This part is the adjustable inner track of a pedal's outer ball row, and by moving along the axle it sets the end play of the whole pedal to under 0.1 mm. Taking the plane of the ball centres as zero and outward as positive, 11 balls of 3.175 mm run on an 11.57 mm pitch circle and push outward at 50 degrees, falling to about 24 as the loaded axle bends, with 795 N on the row; the axle is 6 mm plain up to 2.25 mm and M6 x 0.75 beyond; and the bearing cup round it has its floor at -1.65 mm with a 9.6 mm hole, is 14.9 mm inside, and ends at 4.05 mm, where a 16.7 mm bore follows. An 11 mm washer and a nut 10 mm across flats clamp its outer face, which must lie between 7.6 and 9.1 mm, and a shop must hold it still from outside while tightening that nut to 7 N m; 100,000 a year.

It needs a hard track and a tough thread, so it is 16MnCr5: cold formed, pierced, tapped, case-hardened with the bore masked, and ground on the track. Without the mask the thread's teeth, about 0.4 mm deep, would harden right through and turn brittle.

The track's radius is 1.65 mm, close to the ball's 1.59. As the axle bends, the balls bear nearer the nose, so the nose runs on 0.95 mm past their centres and no ball rides on its edge. At 8.35 mm across, it clears the hole in the cup's floor.

A plain 6.2 mm counterbore, 4 mm deep, keeps thread out from under the track and leaves a nose wall of 1.08 mm. It also gives 0.8 mm of room to screw the cone further in. Behind it are 5 mm of thread.

The outside is a hexagon 12 mm across flats. The nut's corners measure 11.55 mm, so a thin tube spanner passes over the nut and holds the cone. The nut's own 10 mm spanner must turn inside that tube, and a 12 mm hexagon all the way up would leave it a wall of only 0.22 mm. So the tube has its hexagon over the last 4 mm only and a round 14 mm bore behind; at 16.4 mm outside it enters the 16.7 mm bore, and the inner spanner, 13.8 mm outside, keeps a wall of 1.1 mm. The hexagon's own corners, 13.9 mm, turn clear inside the 14.9 mm cup. The outer face comes at 8.05 mm.

The part in CadQuery (millimetres):

```python
"""Cone. Its nose on z = 0. The nose runs on past the balls, which bear nearer to it as the spindle bends."""

from math import cos, radians, sin
import cadquery as cq

BALL_D, RACE_R, TRACK_R, CONTACT_ANGLE, END_PLAY = 3.175, 1.8, 1.65, 50, 0.04  # the angle is that of the free cups; it falls when they are pressed in
CUP_WALL = 0.8
OUTER_CUP_D = 16.5
OUTER_CUP_Z = 103.5
CUP_CORNER = RACE_R + CUP_WALL
TRACK_SHIFT = RACE_R + TRACK_R - BALL_D
TRACK_DR, TRACK_DZ = TRACK_SHIFT * cos(radians(CONTACT_ANGLE)), TRACK_SHIFT * sin(radians(CONTACT_ANGLE)) - END_PLAY / 2
OUTER_TRACK_R, OUTER_TRACK_Z = OUTER_CUP_D / 2 - CUP_CORNER + TRACK_DR, OUTER_CUP_Z + CUP_CORNER - TRACK_DZ
TIP_THREAD = 6
CONE_Z0, CONE_Z1, CONE_FLATS = 105, 114, 12  # a thin 12 mm tube spanner passes over nut and washer; bored to 14 mm behind its hexagon, it lets a 10 mm one turn inside
CONE_BORE, CONE_BORE_DEPTH = 6.2, 4  # no thread lies under the ball track

height, track = CONE_Z1 - CONE_Z0, (OUTER_TRACK_R, OUTER_TRACK_Z - CONE_Z0)
r, z = track
hexagon = cq.Workplane("XY").polygon(6, CONE_FLATS / cos(radians(30))).extrude(height)
cone = (
    cq.Workplane("XZ")
    .moveTo(CONE_BORE / 2, 0)
    .lineTo(r - TRACK_R, 0)
    .lineTo(r - TRACK_R, z)
    .threePointArc((r - TRACK_R * cos(radians(45)), z + TRACK_R * sin(radians(45))), (r, z + TRACK_R))
    .lineTo(CONE_FLATS, z + TRACK_R)
    .lineTo(CONE_FLATS, height)
    .lineTo(TIP_THREAD / 2, height)
    .lineTo(TIP_THREAD / 2, CONE_BORE_DEPTH)
    .lineTo(CONE_BORE / 2, CONE_BORE_DEPTH)
    .close()
    .revolve(360, (0, 0, 0), (0, 1, 0))
    .intersect(hexagon)
)

result = cone
```
